- Forms the ceiling over a drone's sliding battery, and fixes the circuit board above it.
- Datum: x from the centreline, y aft, z up; mm.
- Battery: 27.6 wide, top at z 25.0; enters from the tail, often tilted.
- Board: underside at z 30.4, 0.8 thick, pressed up against four bosses at (±11.2, -4.6) and (±11.2, 24.6). Tapping screws, 1.4 x 6, come from below.
- Under the board, motor sockets at (±4.6, 25.2) must stay free for plugs.
- A power plug already hangs from the board. Its two blades reach back to y -5.3, within x ±2.25, z 20.9 to 23.2. The cradle is fitted upward past them.
- Load: a finger presses a 1.6 N switch on the board.
- Yearly need: 200,000.

One set of screws can hold both board and ceiling, so I put four wells on a 1 mm plate and mould the piece in ABS. The plate's underside is at z 25.3, 0.3 mm above the battery.

The wells rise to the board at z 30.4. Each is 5.1 mm across and leaves 1 mm of floor under the screw's head. The heads sit up inside the wells, clear of the battery. The 6 mm screw passes that floor and the board and has 4.2 mm left for the boss.

The plate only needs to join the wells and guide the pack. I reduce it to a front bar, a 10 mm spine and a rear frame. The frame's window, 16.6 x 16 mm, leaves the motor sockets free. A 6 mm wide notch in the front bar passes the plug's blades.

At the tail a tongue climbs 2 mm over 5 mm and leads a tilted pack in.

The model, in CadQuery:

```python
"""Battery cradle. The roof of the battery tunnel. Its four wells clamp the flight board to the upper shell; it leaves the board's sockets free."""

import math
import cadquery as cq

WALL = 1.0
RIB_DRAFT = 0.6
CLEAR_D = 1.7
HEAD_ROOM_D = 3.1
WELL_D = HEAD_ROOM_D + 2 * WALL
FLOOR_Z = 12.6
STEP_Y = -9.5  # end wall of the battery tunnel
PACK_X = 13.8
PACK_Z = (FLOOR_Z + 0.05, 25.0)
BLADE_PITCH = 4.0
CRADLE_Z, CRADLE_END_Y, CRADLE_RAMP = PACK_Z[1] + 0.3, 41.0, (5.0, 2.0)  # the ramp leads a tilted pack in: length, rise
BOARD_Z = 30.4
BOARD_SCREWS = [(s * 11.2, y) for y in (-4.6, 24.6) for s in (1, -1)]


def slope(degrees):
    return math.tan(math.radians(degrees))


def plate(y, width, length):
    """A plate as thick as the wall, centred on x = 0 and y."""
    return cq.Workplane("XY", origin=(0, y, CRADLE_Z)).rect(width, length).extrude(WALL)


def turned(profile):
    """A profile of (radius, z) revolved about the Z axis."""
    return cq.Workplane("XZ").polyline(profile).close().revolve(360, (0, 0), (0, 1))


def post(d, z0, z1, draft=RIB_DRAFT):
    """A boss that is d across at z1, its tip, and thicker at z0."""
    return turned([(0, z0), (d / 2 + abs(z1 - z0) * slope(draft), z0), (d / 2, z1), (0, z1)])


def pin(d, z0, z1):
    return post(d, z0, z1, 0)


cradle = (
    plate(BOARD_SCREWS[0][1], 2 * PACK_X + 1, WELL_D + 0.7).edges("|Z").fillet(2)
    .union(plate(8, 10, 22))
    .union(plate(CRADLE_END_Y - 12, 2 * PACK_X + 1, 24).edges("|Z").fillet(2))
    .cut(plate(CRADLE_END_Y - 12, 16.6, 16).edges("|Z").fillet(3))
    # a notch that lets it pass the power plug's blades
    .cut(plate(STEP_Y, BLADE_PITCH + 2, 9.4))
)

y, z = CRADLE_END_Y + CRADLE_RAMP[0], CRADLE_Z + CRADLE_RAMP[1]
ramp = (
    cq.Workplane("YZ")
    .polyline([(CRADLE_END_Y, CRADLE_Z), (y, z), (y, z + WALL), (CRADLE_END_Y - 0.2, CRADLE_Z + WALL)])
    .close()
    .extrude(9, both=True)
)
cradle = cradle.union(ramp)

boss = post(WELL_D, CRADLE_Z + WALL, BOARD_Z)
well = post(HEAD_ROOM_D, CRADLE_Z, BOARD_Z - WALL).union(pin(CLEAR_D, CRADLE_Z, BOARD_Z))
for x, y in BOARD_SCREWS:
    cradle = cradle.union(boss.translate((x, y, 0))).cut(well.translate((x, y, 0)))

result = cradle
```
